This lid closes the top of a spraying drone's body and keeps sun, spray and hose water off the electronics; 3,000 are needed a year. Measured from the body's centre in the arms' plane, the rim's corners lie at (±59, ±174), (±143, ±90) and (±128, -17) mm. The rim is 29 mm high over the middle and falls to 1 mm between 142 and 171 mm fore and aft. It carries 3 mm foam tape, to be squeezed to 2.2 mm. Eight M3 inserts sit 29 mm high at (±50, ±152) and (±128, ±75) mm. The body is glass-filled nylon, and temperature varies by 40 K. A controller, 80 mm square, reaches 66 mm high at the centre.

Sunlight and washing point to ASA, moulded with a 2.4 mm wall. The far screws are 320 mm apart, and ASA grows more than the nylon: 320 mm x 40 K x 65 millionths = 0.8 mm. Round holes would strain the lid, so each screw passes a 4.3 x 3.6 mm slot that points at the centre. Two far slots together allow 1.3 mm either way.

The screw posts stand directly on the body, while the rim stops 2.2 mm above it. The screws therefore clamp plastic on plastic, and the foam gets a set squeeze. Heads sit in 6.8 mm wells over a 2 mm floor. These wells are open to the sky and lie inside the foam, and nothing seals the slots under the heads: left open, they would let hose water seep into the body at all eight screws. A soft EPDM rubber plug, 7.5 mm across and 5 mm long, is therefore pressed into each well over the head. The well is at most 7.0 mm wide there, which squeezes the plug by at least 0.5 mm. A thin hook pulls the plugs out before the lid is unscrewed.

The crown rises to 81 mm, clear of the controller, and its curved ridges are stiffer than a flat sheet. The skirt leans in by 1 degree so that it leaves the mould.

The part in FreeCAD (millimetres):

```python
"""Canopy."""

import math
import FreeCAD as App
import Part
from FreeCAD import Vector

DRAFT = 1.0
LEAST_DRAFT = 0.6
END_X, END_Y, WAIST_X, WAIST_Y = 59.0, 174.0, 128.0, -17.0
WING_Y = 90.0
WING_X = END_X + END_Y - WING_Y
BODY_TOP = 29.0
RIM_LOW = 1.0
RIM_KINK_Y, RIM_END_Y = 142.0, 171.0
CANOPY_FILLET = 1.2
BROW, BROW_PROUD = [(61, -4), (100, -4), (100, 30), (86, 35), (61, 27)], 0.8  # facets at the corners of the canopy's skirt
CANOPY_SCREWS = [(sx * x, sy * y) for x, y in ((50, 152), (128, 75)) for sx in (1, -1) for sy in (1, -1)]
CANOPY_WALL, CREASE_Z, WELL_FLOOR, SCREW_WELL_D, CANOPY_POST_D = 2.4, 36.0, 2.0, 6.8, 9.8  # a rubber plug, 7.5 x 5, shuts each well over its screw
CANOPY_SLOT = (4.3, 3.6)  # the screws' slots point at the centre and take up the unlike shrinkage of canopy and body
GASKET_GAP = 2.2
CANOPY_ROWS = [
    (-190, 38, 36, 110, 36, 127, 31, 27),
    (-152, 51, 48, 107, 48, 124, 42, 37),
    (-114, 62, 58, 102, 59, 120, 50, 43),
    (-76, 70, 66, 97, 68, 117, 53, 45),
    (-38, 76, 72, 91, 74, 114, 52, 44),
    (0, 80, 75, 86, 78, 111, 50, 42),
    (38, 81, 76, 81, 79, 107, 47, 39),
    (76, 78, 73, 76, 76, 103, 45, 37),
    (114, 66, 61, 69, 63, 97, 43, 36),
    (152, 51, 48, 62, 49, 90, 41, 35),
    (190, 38, 37, 56, 37, 84, 35, 33),
]
CANOPY_EDGE_X = 156.0
Y = Vector(0, 1, 0)
Z = Vector(0, 0, 1)
SIDES = (1, -1)


def lean(depth, angle=LEAST_DRAFT):
    return abs(depth) * math.tan(math.radians(angle))


def peg(at, way, d, length, draft):
    """A round from a point along a direction; it narrows by the draft, or widens by a negative one."""
    return Part.makeCone(d / 2, d / 2 - lean(length, draft), length, Vector(*at), way)


def inset(points, by):
    """An anticlockwise polygon with its sides moved in, by one distance or one for each side."""
    corners = [Vector(x, y, 0) for x, y in points]
    moves = by if isinstance(by, list) else [by] * len(points)
    normals = [Z.cross(b - a).normalize() for a, b in zip(corners, corners[1:] + corners[:1])]
    out = []
    for k, corner in enumerate(corners):
        a, b, da, db = normals[k - 1], normals[k], moves[k - 1], moves[k]
        det = a.x * b.y - a.y * b.x
        out.append((corner.x + (da * b.y - db * a.y) / det, corner.y + (db * a.x - da * b.x) / det))
    return out


def stack(levels):
    """A flat-sided solid through polygons, each given with its height."""
    rings = [[Vector(x, y, z) for x, y in points] for points, z in levels]
    sides = [[a[k - 1], a[k], b[k], b[k - 1]] for a, b in zip(rings, rings[1:]) for k in range(len(a))]
    faces = [Part.Face(Part.makePolygon(loop + [loop[0]])) for loop in (rings[0], rings[-1], *sides)]
    return Part.Solid(Part.Shell(faces))


def rounded(points, z, radius):
    """The outline of a polygon at a height, with its corners rounded."""
    corners = [Vector(x, y, z) for x, y in points]
    arcs = []
    for k, corner in enumerate(corners):
        u = (corners[k - 1] - corner).normalize()
        v = (corners[(k + 1) % len(corners)] - corner).normalize()
        half = u.getAngle(v) / 2
        reach = radius / math.tan(half)
        middle = corner + (u + v).normalize() * (radius / math.sin(half) - radius)
        arcs.append((corner + u * reach, middle, corner + v * reach))
    edges = []
    for arc, following in zip(arcs, arcs[1:] + arcs[:1]):
        edges.append(Part.Arc(*arc).toShape())
        edges.append(Part.LineSegment(arc[2], following[0]).toShape())
    return Part.Wire(edges)


RIGHT_SIDE = [(END_X, -END_Y), (WING_X, -WING_Y), (WAIST_X, WAIST_Y), (WING_X, WING_Y), (END_X, END_Y)]
PLAN = RIGHT_SIDE + [(-x, y) for x, y in reversed(RIGHT_SIDE)]


def under_rim(lift=0.0):
    """All that lies below the joint line of body and canopy, or below a line so far off it."""
    shift = lift * math.tan(math.atan2(BODY_TOP - RIM_LOW, RIM_END_Y - RIM_KINK_Y) / 2)
    line = [(RIM_KINK_Y + shift, BODY_TOP), (RIM_END_Y + shift, RIM_LOW), (300, RIM_LOW), (300, -150)]
    outline = [Vector(-300, y, z + lift) for y, z in [(-y, z) for y, z in line] + line[::-1]]
    return Part.Face(Part.makePolygon(outline + [outline[0]])).extrude(Vector(600, 0, 0))


def canopy_crown(sink):
    """All below the canopy's top skin, or below a skin that lies so much further in."""
    sections = []
    for k, (y, crown, valley, ridge_x, ridge, foot_x, foot, edge) in enumerate(CANOPY_ROWS):
        drop, run = ridge - foot, foot_x - ridge_x
        half = [(0.3 * ridge_x, (crown + valley) / 2 + 0.3), (0.6 * ridge_x, valley), (ridge_x - 14, ridge - 0.6), (ridge_x - 3, ridge - 0.04 * drop), (ridge_x + 0.3 * run, ridge - 0.3 * drop),
                (ridge_x + 0.7 * run, ridge - 0.78 * drop), (foot_x + 1, foot), (foot_x + 11, foot + (edge - foot) * 13 / (CANOPY_EDGE_X - foot_x)), (CANOPY_EDGE_X, edge)]
        line = [Vector(x, y, z) for x, z in [(-x, z) for x, z in half[::-1]] + [(0, crown)] + half]
        before, after = CANOPY_ROWS[max(k - 1, 0)], CANOPY_ROWS[min(k + 1, len(CANOPY_ROWS) - 1)]
        depth = sink * math.hypot(1, (after[1] - before[1]) / (after[0] - before[0]))
        line = [p + Y.cross(line[min(i + 1, len(line) - 1)] - line[max(i - 1, 0)]).normalize() * depth for i, p in enumerate(line)]
        stations = [-156.0, -120.0, -109.0, -101.0, -92.0, -83.0, -72.0, -52.0, -26.0, 0.0, 26.0, 52.0, 72.0, 83.0, 92.0, 101.0, 109.0, 120.0, 156.0]
        floor = [line[-1], Vector(line[-1].x, y, -20), Vector(line[0].x, y, -20), line[0]]
        spline = Part.BSplineCurve()
        spline.interpolate(Points=line, Parameters=stations)
        sections.append(Part.Wire([spline.toShape(), *(Part.LineSegment(a, b).toShape() for a, b in zip(floor, floor[1:]))]))
    return Part.makeLoft(sections, True, False, False, 8)


def skirt_levels(sink):
    """The outlines of the skirt, which leans in above its crease, each with its height."""
    facets = [13 if abs(abs(a[0] - b[0]) - abs(a[1] - b[1])) < 1 else 7 for a, b in zip(PLAN, PLAN[1:] + PLAN[:1])]
    return [(inset(PLAN, sink - lean(5 + sink, DRAFT)), -5 - sink), (inset(PLAN, sink + lean(CREASE_Z, DRAFT)), CREASE_Z), (inset(PLAN, [sink + 1.6 * f for f in facets]), 95)]


def canopy_skin(sink):
    """The canopy as a solid: its skirt under its crown."""
    return stack(skirt_levels(sink)).common(canopy_crown(sink))


def brows():
    """The four facets that stand proud of the skirt beside the arms."""
    proud = stack([(inset(PLAN, -BROW_PROUD + lean(z, DRAFT)), z) for z in (-1, CREASE_Z)])
    out = []
    for outline in (BROW, [(-x, z) for x, z in BROW]):
        for t in SIDES:
            points = [Vector(x, t * 120, z) for x, z in outline]
            block = Part.Face(Part.makePolygon(points + [points[0]])).extrude(Vector(0, t * 70, 0))
            out.append(block.common(proud))
    return out


def crown_face(shape):
    return max((f for f in shape.Faces if f.CenterOfMass.z > CREASE_Z), key=lambda f: f.Area)


def canopy_room():
    """The hollow under the canopy and all below its rim, rounded in its corners and at the roots of the screw posts."""
    room = Part.makeLoft([rounded(outline, z, 2 * CANOPY_FILLET) for outline, z in skirt_levels(CANOPY_WALL)], True, True)
    room = room.common(canopy_crown(CANOPY_WALL))
    room = room.makeFillet(CANOPY_FILLET, crown_face(room).Edges)
    room = room.fuse(under_rim(GASKET_GAP)).removeSplitter()
    room = room.cut([peg((x, y, BODY_TOP), Z, CANOPY_POST_D, 30, -DRAFT) for x, y in CANOPY_SCREWS])
    crown = crown_face(room)
    roots = [e for w in crown.Wires if not w.isSame(crown.OuterWire) for e in w.Edges]
    return room.makeFillet(CANOPY_FILLET / 2, roots)


def screw_slot(x, y):
    """A screw's slot through the floor of its well."""
    length, width = CANOPY_SLOT
    r = width / 2
    u = Vector(x, y, 0).normalize()
    v = Z.cross(u)
    a = Vector(x, y, BODY_TOP) + u * (length / 2 - r)
    b = Vector(x, y, BODY_TOP) - u * (length / 2 - r)
    outline = Part.Wire([
        Part.Arc(a - v * r, a + u * r, a + v * r).toShape(),
        Part.LineSegment(a + v * r, b + v * r).toShape(),
        Part.Arc(b + v * r, b - u * r, b - v * r).toShape(),
        Part.LineSegment(b - v * r, a - v * r).toShape(),
    ])
    return Part.Face(outline).extrude(Z * WELL_FLOOR)


def make_canopy():
    canopy = canopy_skin(0)
    canopy = canopy.makeFillet(2.0, crown_face(canopy).Edges)
    canopy = canopy.fuse(brows()).removeSplitter()
    canopy = canopy.cut(canopy_room())
    canopy = canopy.cut([peg((x, y, BODY_TOP + WELL_FLOOR), Z, SCREW_WELL_D, 40, -LEAST_DRAFT) for x, y in CANOPY_SCREWS])
    return canopy.cut([screw_slot(x, y) for x, y in CANOPY_SCREWS])


result = make_canopy()
Part.show(result)
```
